Two small servo motors in a robot's wrist each drive a toothed belt. Each needs a mount that also sets the belt's tension. Datum: the motor's axis and the flat side of the wrist casting; x runs along the belt, z across it, in mm.

The motor hangs inside an opening 68 high. Its 60 square flange is level with the casting's side and has a pilot of 50, 3 high, and four 5.5 holes on 70, at 45°. Its screws can only be put in from inside, before the motor is fitted. The casting has M4 threads at x ±20, z ±40. The pulley starts 7 out from the side, and a cover leaves 75 along x and 95 along z.

The belt needs ±1.5 mm of adjustment and pulls 63 N at peak, on top of its tension. Make 600 a year.

The motor's screws come from behind, so the mount itself has to hold their threads. A flat plate outside the opening does this. It is laser cut from S235 and zinc plated.

It is 5 mm thick. That gives the M5 threads six turns, covers the 3 mm pilot and stays 2 mm below the pulley. The hole for the pilot is 50.4 mm, a loose fit, since the belt's tension and not a bore fixes the motor's place.

Four slots, 4.5 mm wide with 4 mm between their end centres, take the M4 screws and let the plate slide 2 mm each way along the belt. The fitter pulls the motor back and tightens them from outside, with the pulley already on.

At 66 × 92 mm the plate spans the opening and stays inside the cover, even at the end of its slots.

The part in CadQuery (millimetres):

```python
"""Motor plate.

X runs along the belt and Y across it (the brief's z). Z is the motor's axis and points outward from the casting's side, which lies at Z = 0.
"""

import cadquery as cq

CLEARANCE = {3: 3.4, 4: 4.5, 5: 5.5, 6: 6.6, 8: 9, 10: 11, 12: 13.5, 16: 17.5, 20: 22}  # ISO 273, medium


def corners_of(u, v):
    return [(u, v), (-u, v), (-u, -v), (u, -v)]


WRIST_SERVO_PILOT, WRIST_SERVO_CIRCLE = 50, 70
PLATE, PLATE_THICKNESS, PLATE_SPOTS, PLATE_SLOT = (66, 92), 5, corners_of(20, 40), 4
PLATE_THREAD = 5  # threads are plain, at their major diameter


def motor_plate_blank():
    return (
        cq.Workplane("XY")
        .rect(*PLATE)
        .extrude(PLATE_THICKNESS)
        .edges("|Z")
        .fillet(6)
        .cut(cq.Workplane("XY").circle(WRIST_SERVO_PILOT / 2 + 0.2).extrude(PLATE_THICKNESS))
        .cut(
            cq.Workplane("XY")
            .pushPoints(PLATE_SPOTS)
            .slot2D(PLATE_SLOT + CLEARANCE[4], CLEARANCE[4])
            .extrude(PLATE_THICKNESS)
        )
    )


holes = (
    cq.Workplane("XY")
    .polarArray(WRIST_SERVO_CIRCLE / 2, 45, 360, 4)
    .circle(PLATE_THREAD / 2)
    .extrude(PLATE_THICKNESS)
)

result = motor_plate_blank().cut(holes)
```
